We need the floor and end walls of a rail cart's chassis, 200 a year. Measure from the cart's centre, and heights from the running ledge.

- Rail lips stand 820 mm apart, with screw heads 5 mm proud on their inner faces, and rack beams pass at −84. A switch hangs 29 mm below the floor.
- The lift gearbox reaches down to −25, the rollers that lift the deck to −29, and a lift chain's shoe to −29.5.
- Two welded side plates stand on the floor, 770 mm apart inside and 790 outside.
- The moving deck comes down to +126 over the end walls. Its end aprons are 932 mm apart inside.
- Both end walls: lamp window 55 × 27 at +52.
- Near wall: controls, 114 × 40, 175.5 right at +39.
- Far wall: necks of 40 and 26 mm, 262 and 72 right at +20.
- Floor: charging block 76 × 80, 215 right. Electrical units are screwed on to a separate hole plan.
- Tow hooks catch at each corner, 367 out and 474 along, with 345 N in all.

The piece is too large for our tumbler.

One S235 sheet, 4 mm thick, is laser cut and both end walls are folded up. Floor and walls then need no seam between them, and 200 a year pay for no press tool.

The floor's top lies at −31, 6 mm under the gearbox, 2 mm under the lift rollers and 1.5 mm under the chain's shoe. Its underside is at −35, so the hanging switch ends at −64, 20 mm above the rack beams. The floor is 794 mm wide: it runs 2 mm past the side plates and stays 13 mm from each rail lip and 8 mm from its screw heads.

The walls are 928 mm apart outside, 2 mm inside each apron, and end at +122, 4 mm below the deck. They are folded over the middle 696 mm only. Above +8 they reach out to the side plates. That leaves the floor free to run on at the corners as tabs, each with a 14 mm tow hole.

The units' threads are tapped straight into the floor, drilled in a jig. Free edges are broken by 0.3 mm by hand.

The part in FreeCAD (millimetres):

```python
"""Tub."""

import math
import FreeCAD as App
import Part
from FreeCAD import Vector

DEBURR = 0.3  # cut edges of pieces too large to tumble are broken by hand after cutting
CLEAR = {3: 3.4, 4: 4.5, 5: 5.5, 6: 6.6, 8: 9, 10: 11, 12: 13.5}  # clearance holes, ISO 273
TUB_T, TUB_X, TUB_Y, BELLY, TUB_TOP = 4, 397, 464, -35, 122
WALL_FOLD_X = 348
WALL_EAR_Z = 8
NOSE_Y = 489
SIDE_X = 385
TOW_D, TOW_X, TOW_Y = 14, 367, 474  # for a hook, in the floor's tab at each corner
WINDOW_W, WINDOW_H, WINDOW_Z, WINDOW_SCREW_X, WINDOW_SCREW_Z = 55, 27, 52, 35, 20
PANEL_X = 175.5
PANEL_Z = 39
PANEL_SCREWS = 131
PANEL_CUTOUT = (114, 40)
CRADLE_SWITCH_X = -313
CRADLE_SWITCH_Y = -438
DECK_T = 5
DECK_Z = 140
OPENING_X = -202
OPENING_SLOT_Y = 66
SIGHT_X = 104
SIGHT_Y = 418
CHAIN_08B = (12.7, 8.51, 7.75, 1.7, 11.8, 7.2, (0,))
AXLE_PITCHES = 57
AXLE_Y = AXLE_PITCHES * CHAIN_08B[0] / 2
JOCKEY_Y = -290
JOCKEY_SCREW_X = 320
JOCKEY_SCREWS = 30
THROW = 22.5
BEAM_T = 20
TRACK_T = 16
BEAM_Z = DECK_Z - DECK_T - BEAM_T
RING_D = 128
LIFT_Z = BEAM_Z - TRACK_T - RING_D / 2 + THROW
LIFT_CENTRES = 236.9
LIFT_MOTOR_Z = 35
LIFT_Y = math.sqrt(LIFT_CENTRES**2 - (LIFT_Z - LIFT_MOTOR_Z) ** 2)
SWITCH_D = 12
EAR = 12
CONVERTER, FUSE, CONTACTOR, DIODE = (106, 76, 38), (96, 34, 40), (64, 50, 66), (70, 34, 21)
SERVO_DRIVE, RADIO, RELAY, SENSOR_BOX = (150, 76, 46), (90, 70, 28), (60, 70, 45), (148, 30, 22)
PRECHARGE, MONITOR = (60, 28, 25), (80, 50, 28)
CAPACITOR_FEET = (262, 90)
CONVERTER_AT, FUSE_AT, CONTACTOR_AT, DIODE_AT = (213, -299, 0), (87, -305, 0), (175, 427, 0), (145, 0, 90)
PRECHARGE_AT, MONITOR_AT = (215, 280, 90), (-125, 160, 0)
DRIVES_AT, RADIO_AT, RELAY_AT = [(100, 299, 0), (-120, 299, 0)], (22, -415, 0), (280, -415, 0)
BOXES_AT, CAPACITORS_AT = [(-170, -425, 0), (-170, 425, 180)], [(-129, -144, 0), (149, -144, 180)]
POSTS_AT = [(SIGHT_X, -SIGHT_Y, 0), (SIGHT_X, SIGHT_Y, 180), (OPENING_X, OPENING_SLOT_Y, 0)]
POST_SCREWS = 24
POST_SCREW_Y = 32
BOARD_X = -172
BOARD_Y = -299
BOARD_HOLES = (170, 70)
CHARGE_X = 215
CHARGE_BOSS = (76, 80, 8)
CHARGE_SCREWS = (60, 95)
CHARGE_R = 6
DUCT_X = 370
DUCT_Y = 192
DUCT_SCREWS = 180
MIDDLE_DUCT_AT = (-221, 260, 90)
SHAFT_GUARD_SCREWS = 30
SHAFT_GUARD_SCREW_Y = -39
SHAFT_GUARDS_AT = [(-61, -AXLE_Y, 0), (48, -LIFT_Y, 0), (-85, LIFT_Y, 0), (-61, AXLE_Y, 180)]
ISOLATOR, ISOLATOR_NECK, ISOLATOR_X = (60, 56, 28), 40, 262
SOCKET, SOCKET_NECK, SOCKET_X = (44, 44, 25), 26, 72
WALL_UNIT_Z = 20
WALL_SCREW_RIM = 6
WALL_UNITS = [(ISOLATOR_X, ISOLATOR, ISOLATOR_NECK), (SOCKET_X, SOCKET, SOCKET_NECK)]
SIDES = (1, -1)  # right, left
ENDS = (-1, 1)  # near, far
CORNERS = [(s, e) for e in ENDS for s in SIDES]


def grid(dx, dy):
    """The corners of a rectangle about the origin, or the two ends of a line."""
    return sorted({(i * dx / 2, j * dy / 2) for i in (-1, 1) for j in (-1, 1)})


def on_floor(spot, points):
    """Where points of a unit lie in the tub."""
    turn = App.Rotation(Vector(0, 0, 1), spot[2])
    return [Vector(spot[0], spot[1], 0) + turn.multVec(Vector(p[0], p[1], 0)) for p in points]


def wall_screws(size):
    return grid(size[0] - 2 * WALL_SCREW_RIM, size[1] - 2 * WALL_SCREW_RIM)


WALL_HOLES = [(x + u, WALL_UNIT_Z + v) for x, size, _ in WALL_UNITS for u, v in wall_screws(size)]
EARED_UNITS = [(CONVERTER_AT, CONVERTER), (FUSE_AT, FUSE), (CONTACTOR_AT, CONTACTOR), (DIODE_AT, DIODE), (RADIO_AT, RADIO), (RELAY_AT, RELAY)]
EARED_UNITS += [(spot, SERVO_DRIVE) for spot in DRIVES_AT] + [(spot, SENSOR_BOX) for spot in BOXES_AT]
EARED_UNITS += [(PRECHARGE_AT, PRECHARGE), (MONITOR_AT, MONITOR)]
UNIT_HOLES = [p for spot, size in EARED_UNITS for p in on_floor(spot, grid(size[0] + EAR, 0))]
CAPACITOR_HOLES = [p for spot in CAPACITORS_AT for p in on_floor(spot, grid(*CAPACITOR_FEET))]
CHARGE_HOLES = on_floor((CHARGE_X, 0, 0), grid(*CHARGE_SCREWS))
POST_HOLES = [p for spot in POSTS_AT for p in on_floor(spot, [(x, POST_SCREW_Y) for x, _ in grid(POST_SCREWS, 0)])]
DUCTS_AT = [(s * DUCT_X, e * DUCT_Y, 90) for s, e in CORNERS] + [MIDDLE_DUCT_AT]
DUCT_HOLES = [p for spot in DUCTS_AT for p in on_floor(spot, grid(DUCT_SCREWS, 0))]
JOCKEY_HOLES = on_floor((JOCKEY_SCREW_X, JOCKEY_Y, 0), grid(0, JOCKEY_SCREWS))
BOARD_SCREWS = grid(*BOARD_HOLES) + grid(0, BOARD_HOLES[1])
STANDOFF_HOLES = on_floor((BOARD_X, BOARD_Y, 0), BOARD_SCREWS)
SHAFT_GUARD_FEET = [(x, SHAFT_GUARD_SCREW_Y) for x, _ in grid(SHAFT_GUARD_SCREWS, 0)]
SHAFT_GUARD_HOLES = [p for spot in SHAFT_GUARDS_AT for p in on_floor(spot, SHAFT_GUARD_FEET)]
FLOOR_TAPS = {4: UNIT_HOLES + CAPACITOR_HOLES + CHARGE_HOLES + POST_HOLES + DUCT_HOLES + JOCKEY_HOLES + SHAFT_GUARD_HOLES, 3: STANDOFF_HOLES}
PANEL_TAPS = [(PANEL_X + x, PANEL_Z) for x, _ in grid(PANEL_SCREWS, 0)]


def rounded(box, axis, r):
    """A box with its four edges along an axis rounded."""
    return box.makeFillet(r, [e for e in box.Edges if abs(e.tangentAt(e.FirstParameter).dot(axis)) > 0.99])


def wall_hole(r, x, z, end):
    """A cutter for a round hole in the near or the far wall."""
    return Part.makeCylinder(r, TUB_Y, Vector(x, 0, z), Vector(0, end, 0))


def floor_hole(r, p):
    """A cutter for a round hole in the floor."""
    return Part.makeCylinder(r, TUB_T, Vector(p[0], p[1], BELLY))


def cut_edges(sheet):
    """Where the two sides of a folded sheet end: round its outline and its openings, without the round holes."""
    edges = []
    for edge in sheet.Edges:
        c = edge.CenterOfMass
        closed = len(edge.Vertexes) < 2
        across = abs(c.z - (BELLY + TUB_T / 2)) < 0.01 or abs(abs(c.y) - (TUB_Y - TUB_T / 2)) < 0.01  # through the thickness
        bend = abs(edge.Length - 2 * WALL_FOLD_X) < 0.01  # where a flat runs on into a bend
        if not (closed or across or bend):
            edges.append(edge)
    return edges


relief_y = TUB_Y - 2 * TUB_T - TUB_T / 2

# floor and walls, bent with an inside radius of one thickness
tub = Part.makeBox(2 * WALL_FOLD_X, 2 * TUB_Y, TUB_TOP - BELLY, Vector(-WALL_FOLD_X, -TUB_Y, BELLY))
tub = tub.cut(Part.makeBox(2 * WALL_FOLD_X, 2 * (TUB_Y - TUB_T), TUB_TOP - BELLY - TUB_T, Vector(-WALL_FOLD_X, -TUB_Y + TUB_T, BELLY + TUB_T)))
for z, r in [(BELLY, 2 * TUB_T), (BELLY + TUB_T, TUB_T)]:
    tub = tub.makeFillet(r, [e for e in tub.Edges if abs(e.Length - 2 * WALL_FOLD_X) < 0.01 and abs(e.CenterOfMass.z - z) < 0.01])

# the floor runs on under the side plates, and as a tab at each corner
plates = [Part.makeBox(2 * TUB_X, 2 * relief_y, TUB_T, Vector(-TUB_X, -relief_y, BELLY))]
tab_w = TUB_X - WALL_FOLD_X - TUB_T
for s in SIDES:
    x = s * (TUB_X + WALL_FOLD_X + TUB_T) / 2
    tab = Part.makeBox(tab_w, 2 * NOSE_Y, TUB_T, Vector(x - tab_w / 2, -NOSE_Y, BELLY))
    plates.append(rounded(tab, Vector(0, 0, 1), 2))
# the walls reach out to the side plates
for e in ENDS:
    y = e * (TUB_Y - TUB_T / 2)
    plates.append(Part.makeBox(2 * SIDE_X, TUB_T, TUB_TOP - WALL_EAR_Z, Vector(-SIDE_X, y - TUB_T / 2, WALL_EAR_Z)))
tub = tub.multiFuse(plates).removeSplitter()

# both walls alike
window = Part.makeBox(WINDOW_W, 2 * TUB_Y, WINDOW_H, Vector(-WINDOW_W / 2, -TUB_Y, WINDOW_Z - WINDOW_H / 2))
cutters = [rounded(window, Vector(0, 1, 0), 4)]
cutters += [wall_hole(CLEAR[4] / 2, s * WINDOW_SCREW_X, WINDOW_SCREW_Z, e) for s, e in CORNERS]

# near wall, behind the control plate
panel_w, panel_h = PANEL_CUTOUT
panel = Part.makeBox(panel_w, TUB_Y, panel_h, Vector(PANEL_X - panel_w / 2, -TUB_Y, PANEL_Z - panel_h / 2))
cutters.append(rounded(panel, Vector(0, 1, 0), 6))
cutters += [wall_hole(4 / 2, x, z, -1) for x, z in PANEL_TAPS]

# far wall, for the isolator and the service socket
cutters += [wall_hole(neck / 2 + 0.25, x, WALL_UNIT_Z, 1) for x, _, neck in WALL_UNITS]
cutters += [wall_hole(CLEAR[4] / 2, x, z, 1) for x, z in WALL_HOLES]

# floor
cutters += [floor_hole(TOW_D / 2, p) for p in grid(2 * TOW_X, 2 * TOW_Y)]
charge_w, charge_l = CHARGE_BOSS[0] + 1, CHARGE_BOSS[1] + 1
charge = Part.makeBox(charge_w, charge_l, TUB_T, Vector(CHARGE_X - charge_w / 2, -charge_l / 2, BELLY))
cutters.append(rounded(charge, Vector(0, 0, 1), CHARGE_R))
cutters.append(floor_hole(SWITCH_D / 2 + 0.25, (CRADLE_SWITCH_X, CRADLE_SWITCH_Y)))
for d, spots in FLOOR_TAPS.items():
    cutters += [floor_hole(d / 2, p) for p in spots]

tub = tub.cut(cutters)
tub = tub.makeChamfer(DEBURR, cut_edges(tub))

result = tub
Part.show(result)
```
